- Outer half of a folding drone arm's hinge; the arm folds 90° down.
- Datum: arm axis at the butt face, x outward, z up.
- Inner half: 4 mm pin across the arm at x -6, z -8, in a slot 9.6 mm wide, open below z 0, with its floor at x -11. A 1 mm rubber washer on each side must be squeezed to 0.8 mm. The slot's floor stops the folded arm. Below the pin, the inner half's butt face is rounded to a 6 mm radius about the pin, so that the outer half's flat face rolls round it.
- Arm tube, 25 x 23 mm, starts at x 26.5 and is bonded on.
- A locking sleeve slides over the joint: bore 28.1 mm up to x 26.5, then a lip of 25.5 mm bore that pulls the joint shut with about 400 N. A 25 x 1.5 mm O-ring seals it.
- Three leads pass above the pin, with plugs of 10.2 x 5.2 mm.
- Thrust: 10 N m, bending the arm upward.
- Outdoors, in rain. 800 a year.

Thrust closes the butt faces above the pin and pulls on the tongue below. With 22 mm between pin and the top of the face, that pull is about 460 N. The 8 mm wide eye has 48 mm² beside its hole, so it sees 10 MPa. I use 7075 for the small eye and the worn faces.

The body is turned: a 28 mm knuckle, a shoulder for the sleeve's lip, and a 22.8 mm spigot, 25 mm long, that leaves 0.1 mm a side for adhesive. The O-ring's groove has a 25.6 mm root, which squeezes the cord by a sixth.

The tongue is then milled from the solid end. It is 10 mm high, so its flank lands on the slot's floor when folded, and its nose stays 0.5 mm clear when open. A 20 mm bore lightens the body up to a 4 mm web. The web's 12 mm hole sits 3.5 mm above the axis, clear of the tongue, and passes the plugs.

CAD program (CadQuery, mm):

```python
"""Hinge tongue."""

import cadquery as cq

EDGE = 0.4  # lead-in chamfers
BUTT = 207.5
TUBE_START = 234
KNUCKLE_D, SPIGOT_D, SPIGOT_L, SPIGOT_BORE = 28, 22.8, 25, 20
PIVOT_BACK = 6
PIVOT_DROP = 8
PIN_D = 4
PIN_PLAY = 0.04
TONGUE_W, TONGUE_R = 8, 5
TONGUE_SHORT = 0.5  # its nose clears the slot's floor, on which its flank stops when the arm is folded
TONGUE_BORE = 12
TONGUE_BORE_UP = 3.5
TONGUE_WEB = 4
ORING_AT = 219
ORING_GROOVE_D = 25.6
ORING_GROOVE_W = 2

TONGUE_TAIL = TUBE_START - BUTT + SPIGOT_L
ORING_GROOVE = [ORING_AT - BUTT + side * ORING_GROOVE_W / 2 for side in (-1, 1)]


def tongue_profile():
    """From the tail: spigot, shoulder and knuckle."""
    shoulder, knuckle, spigot = TUBE_START - BUTT, KNUCKLE_D / 2, SPIGOT_D / 2
    return [(TONGUE_TAIL, spigot - EDGE), (TONGUE_TAIL - EDGE, spigot), (shoulder, spigot), (shoulder, knuckle - EDGE), (shoulder - EDGE, knuckle)]


(near, far), knuckle, root = ORING_GROOVE, KNUCKLE_D / 2, ORING_GROOVE_D / 2

body = (
    cq.Workplane("XY")
    .polyline([*tongue_profile(), (far, knuckle), (far, root), (near, root), (near, knuckle), (0, knuckle), (0, 0), (TONGUE_TAIL, 0)])
    .close()
    .revolve(360, (0, 0, 0), (1, 0, 0))
)
blade = (
    cq.Workplane("XZ", origin=(0, 0, -PIVOT_DROP))
    .slot2D(2 * (PIVOT_BACK - TONGUE_SHORT) + 2 * TONGUE_R, 2 * TONGUE_R)
    .extrude(TONGUE_W / 2, both=True)
)
spigot_bore = cq.Workplane("YZ", origin=(TONGUE_WEB, 0, 0)).circle(SPIGOT_BORE / 2).extrude(TONGUE_TAIL - TONGUE_WEB)
web_bore = cq.Workplane("YZ", origin=(0, 0, TONGUE_BORE_UP)).circle(TONGUE_BORE / 2).extrude(TONGUE_WEB + 1)
pin_hole = cq.Workplane("XZ", origin=(-PIVOT_BACK, knuckle, -PIVOT_DROP)).circle((PIN_D + PIN_PLAY) / 2).extrude(KNUCKLE_D)

result = body.union(blade).cut(spigot_bore).cut(web_bore).cut(pin_hole)
```
